Four identical rings seal the spool of a compressed-air valve. Two of them also switch the air, by leaving the bore and entering it again.

- Bore: 19 mm, greased.
- Spool: 18.9 mm lands, with grooves 1.4 mm wide and a groove floor of 14.6 mm diameter.
- Stroke: 6 mm, with up to 10 bar on one side.
- The switching rings pass into a 25 mm recess and return over a 30 degree ramp while air rushes by. They must not blow out of their grooves.
- A spring of 47 N has to return the spool against the drag of all four rings and a piston seal.
- Filtered air, -5 to +60 °C, three million switchings.
- 80,000 rings a year.

Holding on in the air stream calls for a wide foot, and low drag for a narrow contact, so an O-ring suits neither. The section is a tall drop, 2.4 mm high. Its round foot is 1.5 mm wide and wedges in the 1.4 mm groove. Straight flanks run from there to a round crown only 0.8 mm wide.

The ring's bore is 14.2 mm, so it sits slightly stretched on the 14.6 mm floor. It then stands 14.6 + 2 × 2.4 = 19.4 mm across, and the 19 mm bore squeezes it 0.2 mm, or 8%. That is light, for the sake of the return spring.

Nitrile suits the grease and the temperatures. The ring is pressed in a mould that parts on the flank, so no flash lies on the crown. Whether the foot holds at 10 bar for three million switchings needs a life test.

CAD program (FreeCAD, mm):

```python
"""Spool seal. A tall profile ring: its foot wedges in the deep groove against blowing out, and its narrow crown drags little"""

import FreeCAD as App
import Part
from FreeCAD import Vector
from math import acos, cos, sin

SEAL_BORE, SEAL_H, SEAL_FOOT, SEAL_CROWN = 14.2, 2.4, 1.5, 0.8  # squeezed 8% in the bore

foot, crown = (SEAL_BORE + SEAL_FOOT) / 2, SEAL_BORE / 2 + SEAL_H - SEAL_CROWN / 2
flank = acos((SEAL_FOOT - SEAL_CROWN) / 2 / (crown - foot))
foot_x, foot_z = foot + SEAL_FOOT / 2 * cos(flank), SEAL_FOOT / 2 * sin(flank)
crown_x, crown_z = crown + SEAL_CROWN / 2 * cos(flank), SEAL_CROWN / 2 * sin(flank)

foot_top, foot_bottom = Vector(foot_x, 0, foot_z), Vector(foot_x, 0, -foot_z)
crown_top, crown_bottom = Vector(crown_x, 0, crown_z), Vector(crown_x, 0, -crown_z)

profile = Part.Wire([
    Part.Arc(foot_top, Vector(foot - SEAL_FOOT / 2, 0, 0), foot_bottom).toShape(),
    Part.LineSegment(foot_bottom, crown_bottom).toShape(),
    Part.Arc(crown_bottom, Vector(crown + SEAL_CROWN / 2, 0, 0), crown_top).toShape(),
    Part.LineSegment(crown_top, foot_top).toShape(),
])
seal = Part.Face(profile).revolve(Vector(0, 0, 0), Vector(0, 0, 1), 360)

result = seal
Part.show(result)
```
